The user of a small vacuum pump judges the oil's level and colour through a window in the front of its oil case. We need the clear piece.
- It is pushed by hand into a black NBR ring that already sits in a 19 mm hole in a 3.4 mm wall.
- The ring's sleeve has a free bore of 14.9 and a free thickness of 2.44. It is 6.2 long, measured inward from a seat that lies 0.8 outside the wall.
- Around that seat the ring's lip leaves a recess of 17.2 diameter.
- The window must press the sleeve against the hole hard enough to seal, and stay put without other fastening.
- Mineral oil up to 80 °C behind it, at about atmospheric pressure; wiping and knocks in front.
- Yearly need: 4,000.

The piece must stay clear in hot oil while rubber squeezes it all its life. Polycarbonate is cheaper, but hot oil under constant stress can craze it, so I mould it in PSU.

A plug of 15 mm leaves 2.0 mm for the 2.44 sleeve in the 19 mm hole, a squeeze of 18%, which both seals and holds. The plug is 5.5 long, so it ends inside the sleeve, and its last 2.5 mm taper to 14 so that it enters by hand. A head of 17 mm fits the recess and stops it at the seat.

A solid plug would be 8 mm thick and would sink and cloud. I core it from behind, which leaves a pane of 2.2 mm, a plug wall of about 2 mm and a clear view 10.6 wide. The front edge is rounded at 1.6 so that nothing catches on it.

The part in CadQuery (millimetres):

```python
"""Sight glass."""

import cadquery as cq

GLASS_D = 17
GLASS_PLUG = 15


def turned(profile):
    """A solid of revolution about Z through (r, z) points."""
    return cq.Workplane("XZ").polyline(profile).close().revolve(360, (0, 0, 0), (0, 1, 0))


plug = GLASS_PLUG / 2
glass = (
    turned([(0, 2.6), (GLASS_D / 2, 2.6), (GLASS_D / 2, 0), (plug, 0), (plug, -3), (plug - 0.5, -5.5), (plug - 2, -5.5), (plug - 2.2, 0.4), (0, 0.4)])
    .faces(">Z")
    .edges("%CIRCLE")
    .fillet(1.6)
)

result = glass
```
